Batteries, electronics and the main switch of an indoor tracked robot stand on this floor, whose top face is 39 mm above the ground. Take x = 0 at the front side-plate screws, x to the rear, y = 0 on the midline: the side plates' inner faces are at y = ±107.5, with M3 screws at x = 0 and 78, 9.7 mm below the top face; a board centred at (94, 42) has M3 standoffs 86 × 84 mm apart, another at (96, −70) has them 56 × 36 mm apart; the switch bracket has M3 screws at (134, −38) and (134, −14). Two battery trays have M3 studs at (−13, 51) and (29, 51), and at (−2.5, −26) and (52.5, −26); a 15 mm strap goes round each battery, 30 and 35 mm wide, and the floor at mid-tray. Three places for sensors, at (−35, −71), (−35, 0) and (−35, 71), each take four M3 screws on a 14 mm circle round an 8 mm hole. The batteries weigh 78 and 125 g, and 1,500 floors are needed yearly.

The loads are light and the work is in the hole positions, so this is one laser-cut sheet of 5052-H32, 2 mm thick, with a flange folded down at each side for the side-plate screws. The flanges are 14 mm deep, which leaves 25 mm under them to the ground. They keep 4 mm between each screw hole and the bend.

Each strap passes through two slots, 19 × 3 mm, whose inner edges lie in line with the battery's sides. The strap therefore pulls straight down and the battery can't creep sideways. The standoffs, studs and bracket screws all use 3.2 mm holes, cut in the flat in the same program, so their positions don't depend on the folds. The front edge also carries three patterns of four M3 holes on a 14 mm circle.

The model, in CadQuery:

```python
"""Lower deck. With the holes for boards, packs and switch."""

import math
import cadquery as cq

SHEET, BEND_R = 2, 2  # all sheet, and its inside bend radius
BEND = SHEET + BEND_R  # from an outer face to where its bend ends
M3_HOLE = 3.2
HORN_PCD, HORN_HOLE = 14, 8  # the sensor places' pattern, which is that of a 25-tooth servo disc horn: screw circle and middle hole
PLATE_Y = 107.5
FLANGE = 14
DECK_FRONT, DECK_FRONT_Y, DECK_REAR, DECK_REAR_Y = -50, 72, 153, 85
FLANGE_FROM, FLANGE_TO = -20, 98
FLANGE_SCREWS, FLANGE_SCREW_DOWN = (0, 78), 9.7
SENSOR_X, SENSOR_Y = -35, 71
BOARD_EDGE = 4
SERVO_BOARD, SERVO_BOARD_AT = (94, 92), (94, 42)
MOTOR_BOARD, MOTOR_BOARD_AT = (64, 44), (96, -70)
PACKS = {"Arm pack": ((30, 62, 22), (8, 51)), "Chassis pack": ((35, 75, 25), (25, -26))}  # size, place: each lies lengthwise in a tray, and is lifted out over its front end
TRAY_STUD_IN = 10
STRAP_W = 15
STRAP_SLOT = 3
SWITCH_AT = (147, -26)
SWITCH_FEET = [(-12, 13), (12, 13)]


def polar(r, angle):
    return r * math.cos(math.radians(angle)), r * math.sin(math.radians(angle))


def circle_of(r, count, start=0):
    return [polar(r, start + k * 360 / count) for k in range(count)]


def flipped(points):
    """The same points, for a place that is turned over about x."""
    return [(x, -y) for x, y in points]


HORN_SCREWS = circle_of(HORN_PCD / 2, 4)


def trough(half_width, low, radius):
    """A long block up to the flanges' top, its two lower edges rounded."""
    return (
        cq.Workplane("XY", origin=(0, 0, low))
        .box(2 * DECK_REAR, 2 * half_width, FLANGE - low, centered=(True, True, False))
        .edges("|X and <Z")
        .fillet(radius)
    )


def deck(cutouts):
    """A deck with its show face on z = 0 and its flanges up; it is fitted the other way up."""
    edge = PLATE_Y - BEND
    side = [(DECK_FRONT, DECK_FRONT_Y), (FLANGE_FROM, edge - 1), (FLANGE_FROM, PLATE_Y), (FLANGE_TO, PLATE_Y), (FLANGE_TO, edge - 1), (DECK_REAR, DECK_REAR_Y)]
    outline = (
        cq.Workplane("XY")
        .polyline(flipped(side) + side[::-1])
        .close()
        .extrude(FLANGE)
        .edges("|Z and (<X or >X)")
        .fillet(2)
    )
    sensors = [(SENSOR_X, y) for y in (-SENSOR_Y, 0, SENSOR_Y)]
    horn_holes = (
        cq.Workplane("XY")
        .pushPoints(sensors)
        .circle(HORN_HOLE / 2)
        .pushPoints([(x + u, y + v) for x, y in sensors for u, v in HORN_SCREWS])
        .circle(M3_HOLE / 2)
        .extrude(FLANGE)
    )
    flange_holes = (
        cq.Workplane("XZ")
        .pushPoints([(x, FLANGE_SCREW_DOWN) for x in FLANGE_SCREWS])
        .circle(M3_HOLE / 2)
        .extrude(PLATE_Y, both=True)
    )
    return (
        trough(PLATE_Y, 0, BEND)
        .cut(trough(PLATE_Y - SHEET, SHEET, BEND_R))
        .intersect(outline)
        .cut(horn_holes)
        .cut(cutouts)
        .cut(flange_holes)
    )


def board_screws(size):
    return [(u * (size[0] / 2 - BOARD_EDGE), v * (size[1] / 2 - BOARD_EDGE)) for u in (-1, 1) for v in (-1, 1)]


def tray_studs(name):
    return [(end * (PACKS[name][0][1] / 2 - TRAY_STUD_IN), 0) for end in (-1, 1)]


screws, straps = [], []
for size, (x, y) in ((SERVO_BOARD, SERVO_BOARD_AT), (MOTOR_BOARD, MOTOR_BOARD_AT)):
    screws += flipped([(x + u, y + v) for u, v in board_screws(size)])
screws += flipped([(SWITCH_AT[0] - v, SWITCH_AT[1] + u) for u, v in SWITCH_FEET])
for name, ((wide, _, _), (x, y)) in PACKS.items():
    screws += flipped([(x + u, y + v) for u, v in tray_studs(name)])
    straps += [(x, -y + s * (wide + STRAP_SLOT) / 2) for s in (-1, 1)]

cutouts = (
    cq.Workplane("XY")
    .pushPoints(screws)
    .circle(M3_HOLE / 2)
    .pushPoints(straps)
    .slot2D(STRAP_W + 1 + STRAP_SLOT, STRAP_SLOT)
    .extrude(FLANGE)
)

result = deck(cutouts)
```
